Each door of the robot is driven by a worm gear motor whose hollow output sits on a cross shaft. The shaft has its own bearings; this part keeps the motor from turning with it, and fixes it to the cabinet's roof.

Take the shaft's axis and the gearbox's upright face as datum. The roof's top lies 24.3 mm below the axis. The gearbox is 40 high, and reaches 40 to one side of the axis and 18 to the other. Its face has M4 threads at 35 on the long side and 13 on the short side, each 15 above and below the axis. The output, 16 across, stands out of that face.

In the roof there are M4 nuts 18 in front of the face, at 32 on the long side and 14 on the short side. The motor gives up to 1 N m and weighs 0.44 kg. We build 6,000 a year.

An angle does the job: one leg on the gearbox's face, one on the roof. It is laser-cut from 1.9 mm DC01, bent once and zinc plated.

The foot turns away from the gearbox, so both roof screws can be driven straight down with the motor in place. It runs 26 out from the face, which leaves nearly 6 mm of steel beyond the holes. The face leg has an 18 mm hole that clears the turning output by 1 all round, and four 4.5 holes for the gearbox's screws. The lower pair's heads still sit on flat metal above the bend.

The load is light. The roof screws are 46 apart, so 1 N m puts about 22 N on each. The bracket is 65 long, which covers both rows of screws with room for their heads.

The part in build123d (millimetres):

```python
"""Motor bracket. In the motor's frame: the gearbox lies under z = 0, the roof at +y."""

import math
from build123d import *

CLEAR = {3: 3.4, 4: 4.5, 5: 5.5, 6: 6.6}  # ISO 273 medium clearance holes
SHEET = 1.9
SHELF_T = 2.66
ROOF_Z = 881
ROOF_TOP = ROOF_Z + SHELF_T
SHAFT_Z = 908
MOTOR_HOLES = [(x, y) for x in (-35, 13) for y in (-15, 15)]
MOTOR_FEET = [(-32, 18), (14, 18)]


def slope(degrees):
    return math.tan(math.radians(degrees))


def peg(at, way, d, length, draft=0.0):
    """A round boss or hole that is d across at its start and widens by the draft."""
    plane = Plane(at, z_dir=way)
    return Solid.make_cone(d / 2, d / 2 + length * slope(draft), length, plane) if draft else Solid.make_cylinder(d / 2, length, plane)


def folded(middle, t):
    """The section of a sheet along a middle line with square turns; the inside radius is its thickness."""
    points = [Vector(p) for p in middle]
    ways = [(b - a).normalized() for a, b in zip(points, points[1:])]
    lefts = [Vector(-w.Y, w.X) * (t / 2) for w in ways]
    shifts = [lefts[0], *(a + b for a, b in zip(lefts, lefts[1:])), lefts[-1]]
    with BuildSketch() as section:
        Polygon(*[p - s for p, s in zip(points, shifts)], *[p + s for p, s in zip(points, shifts)][::-1], align=None)
        for point, shift, before, after in zip(points[1:], shifts[1:], ways, ways[1:]):
            turn = before.cross(after).Z
            fillet(section.vertices().sort_by_distance(point + shift * turn)[0], t)
            fillet(section.vertices().sort_by_distance(point - shift * turn)[0], 2 * t)
    return section.sketch


foot = SHAFT_Z - ROOF_TOP - SHEET / 2
with BuildPart() as bracket:
    with BuildSketch(Plane.YZ.offset(-43)):
        add(folded([(-22, SHEET / 2), (foot, SHEET / 2), (foot, 26)], SHEET))
    extrude(amount=65)
    fillet(bracket.edges().filter_by(Axis.Z).group_by(Axis.Y)[0] + bracket.edges().filter_by(Axis.Y).group_by(Axis.Z)[-1], 3)
    Hole(9)
    with Locations(*MOTOR_HOLES):
        Hole(CLEAR[4] / 2)
    add([peg((x, foot - SHEET, z), (0, 1, 0), CLEAR[4], 2 * SHEET) for x, z in MOTOR_FEET], mode=Mode.SUBTRACT)

result = bracket.part
```
